- Closes the front of a pool cleaner's track wheel and keeps the track from running off forward. It is the part of the wheel that people see.
- Datum: y from the wheel's front plane, toward the cleaner (mm).
- Wheel drum: open front at y 3, inside radius 29.8, outside radius about 35.6.
- Three hooks on the drum, 120° apart, 7 wide. They stand at radius 17.6 to 19.6, with barbs 0.8 inward, catch faces at y 7.15 and tips at y 5.2.
- Track: an elastic band of inside radius 35.8, whose front edge lies at y 0.5; its inner ribs start at y 3.5 and push sideways with up to 20 N when the cleaner slews.
- In the centre stands a fixed pin head, 14.8 diameter, y 7.3 to 11; a fixed flange of 20 diameter begins at y 11.
- It must come off with a screwdriver for a track change.
- Sun, chlorinated water, knocks from pool walls.
- 100,000 a year, two per module.

The track can only be fitted with the drum's front open, so this flange is a separate clip-on piece. Acetal is tough enough for knocks, and moulding gives the visible shape directly. It has to be a copolymer grade for the chlorinated water, black and UV-stabilised for the sun; plain acetal would chalk and crack.

The rim is 36 mm in radius and 3 mm deep. Its back face stands 0.5 mm in front of the track's ribs and stops them. The track's band lies over the rim and has to stretch by about 0.4 mm in radius for it, since it rests on the drum's front at about 35.6 mm. A square back corner would catch on the band's edge by that 0.4 mm when the face is pushed in, so a 1 mm chamfer brings the corner down to 35 mm. A chamfer of 0.6 mm would leave it at 35.4 mm, only 0.2 mm inside the band. The face can easily be that far off centre, since its pilot enters the drum 0.5 mm after the corner meets the band. A pilot of 29.6 mm radius centres it in the drum with 0.2 mm of play.

Three hollow spokes stand 1.5 mm proud, with a raised border round a sunk field. Between them the face dishes back to y = 10.2. The spokes are cored from behind to keep the walls thin and even.

Each spoke has an oblong pocket with a window for one hook. The hook's head stays visible in the pocket, where a screwdriver can push it outward to release it. The floor catches at y = 7.4, which leaves 0.25 mm of play. The central bore, about 16 mm, clears the fixed pin head by 0.5 mm all round.

The part in build123d (millimetres):

```python
"""Wheel face."""

from functools import cache
from math import hypot, radians, tan
from build123d import *

DRAFT = 0.5
DRUM_R = 36
DRUM_FRONT = 3
DRUM_INSIDE_R = 29.8
SPOKES = 3
SPOKE_TIP_R, SPOKE_HALF, SPOKE_TAPER, SPOKE_PROUD, SPOKE_BORDER = 34, 14.6, 7.5, 1.5, 4.3
SPOKE_FLOOR, SPOKE_FLOOR_R, SPOKE_WALL, SPOKE_EDGE_R = 5.5, 25, 1.5, 0.8
SPOKE_WAIST_R, SPOKE_CORNER_R = 14, 4.5
RING_R, DISH_DEEP = 28.2, 10.5
FACE_BORE, FACE_BORE_END, KEY_WIDE, KEY_R = 16, 10.4, 2.6, 9.4
POCKET_R, POCKET_LONG, POCKET_WIDE, POCKET_LIP, POCKET_FLOOR = 18.7, 9.6, 5.6, 0.9, 7.4
HOOK_R = 17.6
HOOK_WIDE = 7
FACE_PILOT_R = DRUM_INSIDE_R - 0.2
RIM_LEAD_IN = 1  # chamfer on the rim's back corner, which goes in under the track's band


def slope(angle):
    return tan(radians(angle))


def depth(y):
    """The upright plane at y, seen from outside: a positive extrusion comes forward."""
    return Plane.XZ.offset(-y)


def turned(profile):
    """A body of revolution about Y from (radius, y) corners; a third figure rounds that corner."""
    with BuildPart() as body:
        with BuildSketch() as section:
            with BuildLine():
                Polyline(*[corner[:2] for corner in profile], close=True)
            make_face()
            for r, y, *rounding in profile:
                if rounding:
                    fillet(section.vertices().sort_by_distance((r, y))[0], rounding[0])
        revolve(axis=Axis.Y)
    return body.part


def drawn(length, draft=DRAFT):
    """How far a drafted wall leans over a length."""
    return abs(length) * slope(draft)


def cone(d, tip, root, draft=DRAFT):
    """A drafted pin about Y, d across at its tip."""
    return turned([(0, tip), (d / 2, tip), (d / 2 + drawn(root - tip, draft), root), (0, root)])


def spokes(y, tip_r, inset):
    """The outline of the three spokes, inset from their outer edge."""
    half = SPOKE_HALF - inset
    with BuildSketch(depth(y)) as outline:
        with PolarLocations(0, SPOKES):
            Polygon((0, -half), (40, -half + 40 * slope(SPOKE_TAPER)), (40, half - 40 * slope(SPOKE_TAPER)), (0, half), align=None)
        Circle(tip_r, mode=Mode.INTERSECT)
        fillet(outline.vertices().filter_by(lambda v: hypot(v.X, v.Y) < tip_r - 1), SPOKE_WAIST_R + inset)
        fillet(outline.vertices().filter_by(lambda v: hypot(v.X, v.Y) > tip_r - 0.01), SPOKE_CORNER_R - inset / 2)
    return outline.sketch


def dish(back):
    """All that lies behind the rim and the bowl between the spokes, or behind their inner face."""
    if back:
        return turned([(0, DISH_DEEP + 1.8), (17, DISH_DEEP + 1.8), (24.5, 9.4), (FACE_PILOT_R - 0.04, 5),
                       (FACE_PILOT_R, DRUM_FRONT), (DRUM_R - RIM_LEAD_IN, DRUM_FRONT), (DRUM_R + 5, DRUM_FRONT - RIM_LEAD_IN - 5), (DRUM_R + 5, 20), (0, 20)])
    with BuildPart() as body:
        with BuildSketch():
            with BuildLine():
                Polyline((DRUM_R, 15), (DRUM_R, 0.9), (DRUM_R - 0.9, 0), (RING_R + 0.9, 0), (RING_R, 0.9), (RING_R - 0.4, 4))
                ThreePointArc((RING_R - 0.4, 4), (22.5, 8.4), (15, DISH_DEEP))
                Polyline((15, DISH_DEEP), (0, DISH_DEEP), (0, 15), (DRUM_R, 15))
            make_face()
        revolve(axis=Axis.Y)
    return body.part


def spoke_hollow(grown):
    """The sunk field inside the spokes' raised border."""
    return Solid.make_loft([spokes(-SPOKE_PROUD, SPOKE_TIP_R - SPOKE_BORDER + grown * 0.6, SPOKE_BORDER - grown).wire(),
                            spokes(SPOKE_FLOOR + grown * 1.2, SPOKE_FLOOR_R + grown * 0.6, SPOKE_BORDER + 1 - grown).wire()], ruled=True)


@cache
def make_wheel_face():
    floor_back = SPOKE_FLOOR + 1.2 * SPOKE_WALL
    with BuildPart() as face:
        add(dish(False))
        loft([spokes(-SPOKE_PROUD, SPOKE_TIP_R, 0), spokes(14, SPOKE_TIP_R + 0.8, -1)], ruled=True)
        add(dish(True), mode=Mode.SUBTRACT)
        add(spoke_hollow(0), mode=Mode.SUBTRACT)
        fillet(face.edges().group_by(Axis.Y)[0], SPOKE_EDGE_R)
        # Cored from behind
        room = Solid.make_loft([spokes(0.3, SPOKE_TIP_R - 2, SPOKE_WALL).wire(), spokes(15, SPOKE_TIP_R - 1.5, SPOKE_WALL - 1).wire()], ruled=True)
        add(room - spoke_hollow(SPOKE_WALL), mode=Mode.SUBTRACT)
        # Oblong pockets with a low lip, and a window for each hook
        with BuildSketch(depth(SPOKE_FLOOR - 0.6)):
            with PolarLocations(POCKET_R, SPOKES):
                RectangleRounded(POCKET_WIDE + 2 * POCKET_LIP, POCKET_LONG + 2 * POCKET_LIP, 2.2)
        extrude(amount=SPOKE_FLOOR - 0.6 - POCKET_FLOOR - SPOKE_WALL)
        with BuildSketch(depth(POCKET_FLOOR)):
            with PolarLocations(POCKET_R, SPOKES):
                RectangleRounded(POCKET_WIDE, POCKET_LONG, 1.3)
        extrude(amount=3, mode=Mode.SUBTRACT)
        with BuildSketch(depth(POCKET_FLOOR)):
            with PolarLocations(HOOK_R + 1.5, SPOKES):
                Rectangle(3.2, HOOK_WIDE + 0.5)
        extrude(amount=-SPOKE_WALL, mode=Mode.SUBTRACT)
        # Centre bore with its two key notches
        add(cone(2 * KEY_R + 2, FACE_BORE_END, floor_back - 0.5))
        add(cone(FACE_BORE - 0.2, FACE_BORE_END, 0), mode=Mode.SUBTRACT)
        with BuildSketch(depth(floor_back)):
            Rectangle(2 * KEY_R, KEY_WIDE)
        extrude(amount=2, mode=Mode.SUBTRACT)
    return face.part


result = make_wheel_face()
```
